At the end of a roller conveyor, cartons of up to 10 kg, 200 mm high, up to 480 mm wide and at least 380 mm long in their direction of travel run against a stop at 0.39 m/s, and are then lifted straight up by a gripper. Heights are from the roller tops and lengths from the front end of the two side rails: the rails' outer faces are 464 mm apart, they stand from 135 to 5 mm below the roller tops, and each has Ø6.6 holes 15 mm back, at 55 and 105 mm below. The stop must also tie the rails together, the frame is washed down now and then, and 300 are needed a year.

One bent plate can be both stop and cross-tie. It is 3 mm stainless 304, folded into a U that is 470 mm wide outside and slips over the rails. Legs 38 mm long carry four Ø6.6 holes to match those in the rails.

The lip stands only 15 mm above the rollers, so a carton is free after a short lift. That is enough: at 0.39 m/s a carton's centre can rise by v²/2g = 8 mm at most, and tipping over the lip would need about 120 mm. The face stands 5 mm in front of the rails, which keeps their square ends clear of the 4 mm inside bends. The plate is 170 mm high and reaches 20 mm below the rails.

Legs and bends end level with the rails, 20 mm below the top of the face, which leaves a flat lip 456 mm wide. If the legs stood as high as the face, a carton 480 mm wide would run against their two 3 mm edges, 35 mm before it reached the face.

The model, in CadQuery:

```python
"""Stop plate. z is up from the floor, with the roller tops at 790; y runs along the conveyor, with the rails' front ends at 2388."""

import cadquery as cq

CONVEYOR_HALF = 232
CONVEYOR_FRONT = 2383
RAIL_Z, RAIL_T = (655, 785), 3
STOP_Z, STOP_LEG, STOP_SCREW_Y, STOP_SCREW_Z = (635, 805), 38, 2403, (685, 735)
CLEAR = {6: 6.6}


def make_stop_plate():
    """Legs and bends end level with the rails, so that a wide carton passes over them to the lip."""
    half, front, bend = CONVEYOR_HALF + RAIL_T, CONVEYOR_FRONT - RAIL_T, 4
    height = RAIL_Z[1] - STOP_Z[0]
    inside = (
        cq.Workplane("XY", origin=(0, front + RAIL_T, STOP_Z[0]))
        .box(2 * (half - RAIL_T), STOP_LEG, height, centered=(True, False, False))
        .edges("|Z and <Y")
        .fillet(bend)
    )
    plate = (
        cq.Workplane("XY", origin=(0, front, STOP_Z[0]))
        .box(2 * half, STOP_LEG, height, centered=(True, False, False))
        .edges("|Z and <Y")
        .fillet(bend + RAIL_T)
        .cut(inside)
    )
    # the lip, as wide as the flat between the bends
    lip = cq.Workplane("XY", origin=(0, front, RAIL_Z[1])).box(
        2 * (half - RAIL_T - bend), RAIL_T, STOP_Z[1] - RAIL_Z[1], centered=(True, False, False)
    )
    screws = (
        cq.Workplane("YZ")
        .pushPoints([(STOP_SCREW_Y, z) for z in STOP_SCREW_Z])
        .circle(CLEAR[6] / 2)
        .extrude(half + 1, both=True)
    )
    return plate.union(lip).cut(screws)


result = make_stop_plate()
```
